Two lengthwise members carry a delivery robot's cabinet on its frame; design one. Lengths are from the robot's middle, positive to the rear.

It rests on two cross bars with tapped M8 holes at −5 and +224 mm. The cabinet's flat floor lies exactly 25 mm above the bars and has 9 mm holes at −260, −130, +60 and +265 for M6 screws. All screws, those into the bars too, must be driven from above; nothing below can be reached. The body leaves room from −290 to +290.

The front end overhangs. In the worst stowage it bears 300 N of goods 120 mm ahead of the front bar, and 100 N of cabinet 145 mm ahead of it. Indoor use. 600 a year.

The 25 mm between bars and floor is just the height of a stock square tube, so I take 25 x 25 x 2 in S235, sawn to 570 mm and drilled in a jig.

Over each bar the lower wall has an 8.5 mm hole for the M8 screw. The upper wall has one of 15 mm, which passes the screw's 13 mm head and the driver, so the head ends up inside the tube. For the cabinet there are four 9 mm holes in the upper wall for M6 rivet nuts. They are countersunk, so that the nuts sit flush and the floor lies flat.

The weakest section is at the front bar, where both walls are drilled. The moment there is 300 × 120 + 100 × 145 = 50,500 N mm. With a section modulus of about 660 mm³ that gives 77 MPa, a third of the yield stress. The beam is powder coated.

The model, in build123d:

```python
"""Beam."""

from build123d import *

TUBE, TUBE_WALL, TUBE_R = 25, 2, 3
UPRIGHT_YS = (-5, 224)
BEAM_HALF = 285
CABINET_BOLT_YS, RIVET_NUT_D, RIVET_SINK, KEY_HOLE = (-260, -130, 60, 265), 9, 0.6, 15
BEAM_HOLE = 8.5
CUT = Mode.SUBTRACT


def tube_section(plane):
    with BuildSketch(plane) as sketch:
        RectangleRounded(TUBE, TUBE, TUBE_R)
        RectangleRounded(TUBE - 2 * TUBE_WALL, TUBE - 2 * TUBE_WALL, TUBE_R - TUBE_WALL, mode=CUT)
    return sketch.sketch


with BuildPart() as part:
    extrude(tube_section(Plane.XZ), BEAM_HALF, both=True)
    for ys, z, d in ((UPRIGHT_YS, -TUBE / 2, BEAM_HOLE), (UPRIGHT_YS, TUBE / 2, KEY_HOLE)):
        with Locations(*[(0, y, z) for y in ys]):
            Hole(d / 2, 2 * TUBE_WALL)
    with Locations(*[(0, y, TUBE / 2) for y in CABINET_BOLT_YS]):
        CounterSinkHole(RIVET_NUT_D / 2, RIVET_NUT_D / 2 + RIVET_SINK, 2 * TUBE_WALL, 90)

result = part.part
```
